Design the end cover for the large joints of a collaborative arm; 3,000 a year.

Take the cover's own rim plane as datum. It lands there on a soft gasket, 82.6 mm inside and 90 mm outside, whose bead, from Ø85.6 to Ø89.4, stands 0.7 mm above the datum until the cover presses it flat. What fixes its height is four metal posts inside: their tops are 5 mm above the datum, on a 76 mm circle at 45°, 135°, 225° and 315°, each with an M2.5 thread. The screws have Ø4.5 heads, 2.5 mm high, on sealing washers Ø4.6 × 0.5. Heads must not stand out, since people lean on this arm.

A circuit board with plugs lies underneath, and needs 11 mm free above the datum over the middle. Expect knocks, dust and splashed coolant.

People and benches will bump this cover, so I want a tough plastic and no sharp rim. PC-ABS takes knocks well, and 3,000 a year justifies an injection mould. Coolant is its weak side: some coolants crack PC-ABS that is under stress, and the screws keep it so. Before the mould is cut, bent strips must be tried in the coolants used; if they craze, try a tough PC-PBT the same way, and cut the mould for its shrinkage.

The shell is 2.5 mm thick and 15 mm high, which leaves 12.5 mm inside for the board's plugs. Its outer edge slopes off over 7 mm with a 1.2 mm round. The side wall has about 1° of draft, inside and out.

Each screw sits in a well, Ø5.5 at the bottom and 8 mm deep, so head and washer disappear. Under the well a 2 mm floor rests on the post. That makes a hard stop: the screw clamps plastic on metal, and the gasket sees only its set squeeze.

The bosses round the wells are 8 mm wide and run into the side wall, which stiffens them. Beside the wells their walls are 1.3 to 1.4 mm, thinner than the shell, to limit sink marks, and they meet it in 1.25 mm rounds, half the wall. Outward of each well that fails: boss and side wall merge into 4.1 mm of solid plastic, which will sink and show on the outside. Before the mould is cut, each well must be lengthened outward by 1.6 mm, to a slot of 5.5 × 7.1 mm at the bottom, which leaves 2.5 mm there.

The model, in CadQuery:

```python
"""Large cap."""

from math import hypot, radians, tan
import cadquery as cq


class Size:
    """Sizes of the whole joint, with z counted from its far end. The cap itself is drawn from its own rim, at z = 0."""

    def __init__(self, r, length, ring_t, top, sleeve_z):
        self.r = r
        self.length = length
        self.ring_t = ring_t
        self.top = top
        self.sleeve_z = sleeve_z

    cap_screw_r = property(lambda s: s.r - 7)
    shield_z = property(lambda s: s.sleeve_z + 5)


LARGE = Size(r=45, length=112, ring_t=3, top=130, sleeve_z=75)
CAP_WALL = 2.5
CAP_BEVEL = (7, 2.5)
CAP_FLOOR = 2
CAP_POST = 40
CAP_BOSS, CAP_FILLET, CAP_WELL_FILLET, CAP_ROOF_BLEND, CAP_DRAFT = 8, CAP_WALL / 2, 0.4, 4, 1
COUNTERBORE = {2.5: 5.5}  # DIN 974-1, for ISO 4762 heads
CAP_ANGLES = range(45, 360, 90)


def around(r, z=0):
    """Places of the cap's screws on a circle, each with its x pointing outward."""
    return cq.Workplane("XY", origin=(0, 0, z)).polarArray(r, CAP_ANGLES[0], 360, len(CAP_ANGLES))


def revolved(corners):
    """A round piece from the corners (r, z) of its half section."""
    return cq.Workplane("XZ").polyline(corners).close().revolve(360, (0, 0, 0), (0, 1, 0))


def cap_sizes(s):
    """The cap's height, and that of the posts' tops, over its rim."""
    rim = s.length + s.ring_t
    return s.top - rim, s.shield_z + CAP_POST - rim


def cap_outside(s):
    (h, post), (wide, high) = cap_sizes(s), CAP_BEVEL
    well, deep = COUNTERBORE[2.5] / 2, h - post - CAP_FLOOR
    cone = cq.Solid.makeCone(well, well + deep * tan(radians(CAP_DRAFT)), deep)
    wells = around(s.cap_screw_r, post + CAP_FLOOR).eachpoint(lambda loc: cone.moved(loc), True)
    return (
        revolved([(0, 0), (s.r, 0), (s.r - 0.25, h - high), (s.r - wide, h), (0, h)])
        .edges("%CIRCLE").edges(">>Z[1]").fillet(1.2)
        .cut(wells)
        .edges("%CIRCLE").edges(">>Z[1]").fillet(CAP_WELL_FILLET)
    )


def cap_inside(s):
    """Wall, roof and screw bosses meet in rounds of half the wall."""
    (h, post), (wide, high) = cap_sizes(s), CAP_BEVEL
    r, roof = s.r - CAP_WALL, h - CAP_WALL
    eave = roof - high + 0.8

    def meets(edge):
        """Whether the edge is the eave, or lies where a boss meets the wall or the roof."""
        p = edge.positionAt(0.5)
        at_boss = abs(abs(p.x) - abs(p.y)) < CAP_BOSS
        at_shell = hypot(p.x, p.y) > r - 1 or p.z > eave - 0.01
        return abs(p.z - eave) < 0.01 or (at_boss and at_shell)

    bosses = around(s.cap_screw_r + 4, post).slot2D(8 + CAP_BOSS, CAP_BOSS).extrude(h - post, taper=-2)
    screws = around(s.cap_screw_r, post).circle(1.5).extrude(CAP_FLOOR)
    return (
        revolved([(0, 0), (r, 0), (r - 0.2, eave), (s.r - wide - 0.5, roof), (0, roof)])
        .edges("%CIRCLE").edges(">Z").fillet(CAP_ROOF_BLEND)
        .cut(bosses)
        .edges().filter(meets).fillet(CAP_FILLET)
        .union(screws)
    )


s = LARGE

result = cap_outside(s).cut(cap_inside(s))
```
